- Closes one side and the top of a bay with live 400 V terminals, in the corner of a cabinet.
- Datums: end wall's inner face (depth), floor (height), corner post's near face (across).
- A 30 mm square rail fills the corner of wall and floor.
- The bay's 3 mm bottom plate begins 298.5 mm across. Its middle line rises upright at depth 73 to height 61, leans inward to depth 111, height 127.5, then runs level.
- The terminal bracket, at the back, has its face at depth 138.5 and its top at height 508. Its top edge is folded toward the end wall, to depth 116.5, from 18.5 to 284.5 mm across.
- The switchgear plate carrying that bracket is fitted later. Its edge comes to depth 128.5 and, on the way in, sweeps the zone beyond 266.5 mm across. In place, that edge stands from 290.5 to 310.5 mm across.
- A 6 mm switch cable leaves upward at depth 100, 216.5 mm across.
- 200 a year.

Side and top are one piece with a single fold, so there is no seam above the live terminals. It is 1.5 mm S235, laser cut, folded, welded to wall, post and bottom plate, and powder coated with the cabinet.

**Side.** It is 124.5 mm deep, which leaves 4 mm for the switchgear plate to slide past. Its foot steps round the rail with 1 mm of play, then follows the bent bottom plate and stands a few millimetres proud of it, as a land for the weld.

**Roof.** It reaches 300 mm across to the post, with its underside at height 511, so the bracket passes below with 3 mm to spare. A tab 24 mm wide carries the roof on to depth 148.5, 10 mm past the bracket's face, and covers the joint. The tab ends 258.5 mm from the post, 8 mm clear of the plate's sweep. From there on the bracket's folded edge, which laps 8 mm under the roof, closes the joint to within 6 mm of the plate's edge.

A 16 mm hole takes a grommet, which keeps the switch cable off the cut edge.

CAD program (CadQuery, mm):

```python
"""Bay partition. Side wall and roof of the terminal bay; its foot steps over the rail and follows the bay's bottom plate.

x is the depth less 69.5, y (up) the height less 118, and z the distance across less 300.
"""

import math
import cadquery as cq

SKIN = 1.5
STOUT = 2
THICK = 3
SMALL_GROMMET = (16, 12, 21)
LENGTH, WIDTH, HEIGHT = 1200, 1300, 1070
TUBE = 30
INSIDE_L, INSIDE_W = LENGTH - 2 * SKIN, WIDTH - 2 * SKIN
FLOOR_V = STOUT - HEIGHT / 2
POST_Y = (INSIDE_W - TUBE) / 2
REBATE = 24
TERMINAL_DOOR = (280, 420)
BAY_Y = 472  # middle of control panel and terminal door
SWITCH_INSET = 70  # door interlock
TERMINAL_H = 376
TERMINAL_V = -213
PARTITION_X, PARTITION_Y, BAY_PLAY, WELD_LAND = -474, 318.5, 3, 5
BAY_LAP_X, BAY_LAP_Y = -450, 360  # the roof's tab laps the bracket, clear of the plate's way in
CLEAT_X, CLEAT_V, CLEAT_LEAN = -529, -415, 30
CLEAT_H = 30
SEAT_KNEE_V = -472
SWITCH_TABS = (20, -27.5)
SWITCH_REACH = 50

BAY_FLOOR_V, BAY_ROOF_V = TERMINAL_V - TERMINAL_H / 2 - BAY_PLAY, TERMINAL_V + TERMINAL_H / 2 + BAY_PLAY + SKIN
SEAT_KNEE, SEAT_BROW = [
    cq.Vector((CLEAT_H + THICK / 2) / math.cos(math.radians(CLEAT_LEAN)) + v * math.tan(math.radians(CLEAT_LEAN)), v)
    for v in (SEAT_KNEE_V - CLEAT_V, BAY_FLOOR_V - THICK / 2 - CLEAT_V)
]
ROOF_GROMMET_X = REBATE - LENGTH / 2 - SWITCH_TABS[1] + SWITCH_REACH
ROOF_GROMMET_Y = BAY_Y - TERMINAL_DOOR[0] / 2 + SWITCH_INSET

outer, inner, lap = [x - CLEAT_X for x in (-INSIDE_L / 2, PARTITION_X, BAY_LAP_X)]
floor, top, reach = FLOOR_V - CLEAT_V, BAY_ROOF_V - CLEAT_V, POST_Y - TUBE / 2 - PARTITION_Y
rail_x, rail_y, root = outer + TUBE + 1, floor + TUBE + 1, top - 2 * SKIN

# side wall
wall = (
    cq.Workplane("XY")
    .polyline([
        (outer, root),
        (outer, rail_y),
        (rail_x, rail_y),
        (rail_x, floor),
        (SEAT_KNEE.x + WELD_LAND, floor),
        (SEAT_KNEE.x + WELD_LAND, SEAT_KNEE.y - WELD_LAND),
        (SEAT_BROW.x + WELD_LAND, SEAT_BROW.y - WELD_LAND),
        (inner, SEAT_BROW.y - WELD_LAND),
        (inner, root),
    ])
    .close()
    .extrude(-SKIN)
)

# roof, folded from the wall; the inside radius is one thickness
roof = (
    cq.Workplane("YZ", origin=(outer, 0, 0))
    .moveTo(root - SKIN, -SKIN)
    .lineTo(root, -SKIN)
    .tangentArcPoint((root + SKIN, -2 * SKIN), relative=False)
    .lineTo(root + SKIN, -reach)
    .lineTo(top, -reach)
    .lineTo(top, -2 * SKIN)
    .tangentArcPoint((root, 0), relative=False)
    .lineTo(root - SKIN, 0)
    .close()
    .extrude(inner - outer)
)

# lap over the bracket
roof_lap = cq.Workplane("XY", origin=(inner, top - SKIN, -reach)).box(
    lap - inner, SKIN, PARTITION_Y + reach - BAY_LAP_Y, centered=False
)

# grommet hole in the roof
grommet = (
    cq.Workplane("XZ", origin=(ROOF_GROMMET_X - CLEAT_X, top, PARTITION_Y - ROOF_GROMMET_Y))
    .circle(SMALL_GROMMET[0] / 2)
    .extrude(2 * SKIN, both=True)
)

result = wall.union(roof).union(roof_lap).cut(grommet)
```
